On the 1.98 mm shaft of a small brushless motor (7.5 mN m, about 3,440 rpm), this pinion drives the first wheel of a joint's gear train in a suction arm; 600 are needed a year. The wheel is brass with 60 teeth of module 0.5, 20° pressure angle, profile shift −0.3 and 3 mm face width, its axis 18 mm from the motor's, and the step must be 5 to 1. Counting from the wheel's upper face, a fixed plate lies 0.5 mm above and a cover floor 4 mm below, and the motor's bearings must not take any pressing force.

The centre distance and ratio leave 12 teeth. A standard 12-tooth pinion would be undercut; a shift of +0.3 just avoids that and matches the wheel's −0.3, so the centres stay at 18 mm.

The tooth force is small, 7.5 / 3 = 2.5 N, but each tooth meshes five times as often as the wheel's. I therefore use 42CrMo4 against the brass. The root diameter is 5.05 mm, which leaves 1.5 mm of steel round the bore.

The teeth are 3.5 mm wide and overlap the wheel by 0.2 mm above and 0.3 below, so small errors in height cost no face width. That leaves 0.3 mm to the plate and 0.7 mm to the cover.

The bore is a plain 2 mm with a 0.3 mm chamfer at one end. The pinion slides on with 0.02 mm of play and is held by retaining compound, which spares the bearings. The blank is turned, then hobbed.

The part in FreeCAD (millimetres):

```python
"""Motor pinion. z = 0 is its lower face, 3.3 mm below the wheel's upper face; the chamfered end is up, towards the motor."""

import FreeCAD as App
import Part
from FreeCAD import Vector
from math import acos, cos, degrees, radians, sin, tan

FINE = 0.5
PINION_Z = 12
SHIFT = 0.3
BACKLASH = 0.05
MOTOR_TEETH = (-65.8, -62.3)     # heights in the arm, where the wheel's upper face is at -62.5; only their difference is used
MOTOR_SHAFT = 2


def polar(r, angle):
    return Vector(r * cos(radians(angle)), r * sin(radians(angle)), 0)


def arc(a, b, c):
    return Part.Arc(a, b, c).toShape()


def tip_r(module, teeth, shift):
    return module * (teeth / 2 + 1 + shift)


def toothed(module, teeth, shift, backlash=BACKLASH):
    """Outline of a 20 degree involute spur gear, with a tooth on x."""
    involute = lambda a: tan(a) - a
    pressure, pitch_r = radians(20), module * teeth / 2
    base_r, top_r = pitch_r * cos(pressure), tip_r(module, teeth, shift)
    root_r = top_r - 2.25 * module
    thick = module * (radians(90) + 2 * shift * tan(pressure)) - backlash
    half = lambda r: degrees(thick / 2 / pitch_r + involute(pressure) - involute(acos(min(base_r / r, 1))))
    start_r = max(base_r, root_r)
    flank = [start_r, (start_r + top_r) / 2, top_r]
    edges = []
    for k in range(teeth):
        at = lambda r, side, step=0: polar(r, (k + step) * 360 / teeth + side * half(r))
        if root_r < base_r:
            edges.append(Part.makeLine(at(root_r, -1), at(base_r, -1)))
        edges.append(arc(*[at(r, -1) for r in flank]))
        edges.append(arc(*[at(top_r, side) for side in (-1, 0, 1)]))
        edges.append(arc(*[at(r, 1) for r in reversed(flank)]))
        if root_r < base_r:
            edges.append(Part.makeLine(at(base_r, 1), at(root_r, 1)))
        edges.append(arc(at(root_r, 1), at(root_r, 0, 0.5), at(root_r, -1, 1)))
    return Part.Face(Part.Wire(edges))


def pressed_gear(teeth, shift, bore, thick):
    gear = toothed(FINE, teeth, shift).extrude(Vector(0, 0, thick))
    gear = gear.cut(Part.makeCylinder(bore / 2, thick))
    return gear.cut(Part.makeCone(bore / 2, bore / 2 + 0.3, 0.3, Vector(0, 0, thick - 0.3)))


def make_motor_pinion():
    return pressed_gear(PINION_Z, SHIFT, MOTOR_SHAFT, MOTOR_TEETH[1] - MOTOR_TEETH[0])


result = make_motor_pinion()
Part.show(result)
```
